- Task: pass the pull of an M5 bolt in a mower shaft's end to the cutter's hub.
- Datum: the hub's lower end face, about 19 mm across. The hub's bore is 12 mm, with a key slot 4 mm wide that reaches 7.8 mm from the axis on one side.
- The shaft's end lies 2.5 mm inside the bore.
- The bolt is M5 × 16 with an 8 mm hexagon head. Keep at least 8 mm of it in the shaft's thread.
- The cutter has a 20.3 mm centre hole and must slip on and off over this part.
- Bolt pull: about 5 kN. Speed: 3,000 rpm.
- Grass juice and water.
- One per machine, 300 a year.

A standard M5 washer is 10 mm across and would drop into the 12 mm bore. This one has to bridge the bore and its key slot, yet stay inside the cutter's hole.

An outside diameter of 18 mm does both. It reaches almost 1 mm past the slot's corners and leaves more than 1 mm all round inside the 20.3 mm hole. The bolt hole is 5.5 mm.

The span between bolt head and hub would dish a thin washer, so it is 3 mm thick. Shear round the 12 mm bore is then 5,000 / (π × 12 × 3) = 44 MPa. Bending governs: the head presses about 3.5 mm from the axis, 2.5 mm inside the bore's edge. Each side of the ring takes 5,000 × 2.5 / (2π) = 1,990 N mm on a section of 6.25 × 3² / 6 = 9.4 mm³, a mean of 212 MPa against a yield of 235 MPa. The edge of the bolt hole carries more and yields a little at tightening; the whole section gives way only at about 8.3 kN. So 3 mm holds, but nothing thinner should be used. The bolt keeps 16 − 3 − 2.5 = 10.5 mm in its thread.

At this size it is a small laser cut in S235, nested beside larger parts, with zinc plating against the wet.

The part in OpenSCAD (millimetres):

```openscad
// Spindle washer. Its face on z = 0 lies against the hub's lower end; z points down, away from the hub.

$fn = 96;

plate_t = 3;
spindle_washer_d = 18;
clear_m5 = 5.5;  // clearance hole
eps = 0.01;

bore = clear_m5;
out = spindle_washer_d;
thick = plate_t;

difference() {
    cylinder(d = out, h = thick);
    translate([0, 0, -eps])
        cylinder(d = bore, h = thick + 2 * eps);
}
```
